This part carries the suction fan of a window cleaning robot and leads its exhaust away. Datum: fan axis, z=0 on the duct cover below, in mm.

- Cover: four rubber grommets at (±32.5, ±32.5), with 6.5 waists that grip a 2 mm plate from z=1.5 to 3.5.
- Impeller: 70 across, z=1 to 16, at 25,000 rpm. It blows outwards; the air should leave towards +x and −x.
- Motor plate: 72 across, 1.5 thick, upper face at z=20.6. At radius 31 it has three holes for 2.9 x 9.5 screws (30°, 150°, 270°) and two 3 mm holes (0°, 180°).
- Motor: 28 across, upwards from the plate. Vents in the plate out to radius 21.5 must stay open.
- Driver board: underside at z=30.6, two 2.9 screws at (±20.5, 26).
- The plate may reach 65 °C.
- 50,000 a year.

A round drum, open below, holds everything on one axis. Its inside radius is 38.5 mm at the rim, which leaves about 3.3 mm round the impeller for the air to reach two outlets, 44 mm wide and 14 mm high. They are open at the rim, so the core forms them without slides.

ABS softens not far above the plate's 65 °C, so the roof has a 50 mm opening: the motor touches only the metal plate, and the vents stay free. Two pegs place the plate from below. Its three screws enter bosses that rise 6.5 mm over the roof, since the 2 mm roof alone would give them too little hold. Two more bosses carry the driver board.

Four ears, 2 mm thick, sit in the grommets. The rim hangs 1.5 mm above the cover, so no plastic touches plastic and the rubber damps the whine. Walls are 2 mm, with 1.5° of draft.

CAD program (CadQuery, mm):

```python
"""Fan housing. The top of the duct cover, z=0 in the brief, lies at COVER_TOP = 36.4 here."""

import math
import cadquery as cq

DRAFT = 1.5
FINE_DRAFT = 0.6
ROOT_R = 0.55
SHUT_OFF = 3  # lean of the faces on which a mould's halves shut
BOSS_D = 6
PILOT_D = 2.3
COVER_Z = 34.4
COVER_T = 2
COVER_TOP = COVER_Z + COVER_T
HOUSING_R, HOUSING_TOP, HOUSING_WALL, OUTLET_W, OUTLET_Z = 38.5, 59, 2, 44, 52
FAN_MOTOR_Z = HOUSING_TOP - HOUSING_WALL
FAN_SCREWS = [(sx * 32.5, sy * 32.5) for sx in (1, -1) for sy in (1, -1)]
GROMMET_FLANGE = 1.5
GROMMET_WAIST = 6.5
HOUSING_Z = COVER_TOP + GROMMET_FLANGE
FAN_PLATE_T = 1.5
FAN_PLATE_OPEN = 50
FAN_PEG_D = 3
PLATE_BOSS_H = 6.5
FAN_PLATE_SCREWS, FAN_PLATE_PEGS = (
    [(r * math.cos(math.radians(a)), r * math.sin(math.radians(a))) for a in range(first, 360, step)]
    for r, first, step in ((31, 30, 120), (31, 0, 180)))
FAN_BOARD_Z = 67
FAN_BOARD_SCREWS = [(-20.5, 26), (20.5, 26)]


def peg(d, z0, z1, draft=FINE_DRAFT, at=((0, 0),)):
    """Round bosses or holes, d across at z0 and narrowing towards z1."""
    height = abs(z1 - z0)
    tip = d / 2 - height * math.tan(math.radians(draft))
    cone = cq.Solid.makeCone(d / 2, tip, height, cq.Vector(0, 0, z0), cq.Vector(0, 0, z1 - z0))
    return cq.Workplane("XY").pushPoints(at).eachpoint(lambda loc: cone.moved(loc))


def is_root(edge):
    """The inside corners around the ears and the bosses."""
    c = edge.Center()
    level = min(abs(c.z - ear_top), abs(c.z - HOUSING_TOP)) < 0.001
    return level and 1 < math.hypot(c.x, c.y) < outside


outside, ear_top = HOUSING_R + HOUSING_WALL, HOUSING_Z + HOUSING_WALL
base = cq.Workplane("XY", origin=(0, 0, HOUSING_Z))

room = peg(2 * HOUSING_R, HOUSING_Z, FAN_MOTOR_Z, DRAFT).edges(">Z").fillet(1)

# Both windows of the fan housing, as one prism along x.
outlets = base.rect(4 * HOUSING_R, OUTLET_W).extrude(OUTLET_Z - HOUSING_Z, taper=SHUT_OFF)

housing = peg(2 * outside, HOUSING_Z, HOUSING_TOP, DRAFT).edges(">Z").fillet(3)
for x, y in FAN_SCREWS:
    ear = (
        base.center(0.9 * x, 0.9 * y)
        .slot2D(0.2 * math.hypot(x, y) + 11, 11, math.degrees(math.atan2(y, x)))
        .extrude(HOUSING_WALL, taper=FINE_DRAFT)
    )
    housing = housing.union(ear)

housing = (
    housing
    .union(peg(BOSS_D, HOUSING_TOP - 1, FAN_BOARD_Z, at=FAN_BOARD_SCREWS))
    .union(peg(BOSS_D, HOUSING_TOP - 1, HOUSING_TOP + PLATE_BOSS_H, at=FAN_PLATE_SCREWS))
    .edges().filter(is_root).fillet(ROOT_R)
    .cut(room)
    .cut(outlets)
    .cut(base.pushPoints(FAN_SCREWS).circle(GROMMET_WAIST / 2).extrude(HOUSING_WALL))
    .cut(cq.Workplane("XY", origin=(0, 0, FAN_MOTOR_Z)).circle(FAN_PLATE_OPEN / 2).extrude(HOUSING_WALL))
    .cut(peg(PILOT_D + 0.1, FAN_MOTOR_Z, HOUSING_TOP + PLATE_BOSS_H, 0.5, FAN_PLATE_SCREWS))
    .union(peg(FAN_PEG_D - 0.1, FAN_MOTOR_Z, FAN_MOTOR_Z - FAN_PLATE_T, 5, FAN_PLATE_PEGS))
    .cut(peg(PILOT_D + 0.05, FAN_BOARD_Z, HOUSING_TOP - 0.6, 0.5, FAN_BOARD_SCREWS))
)

result = housing
```
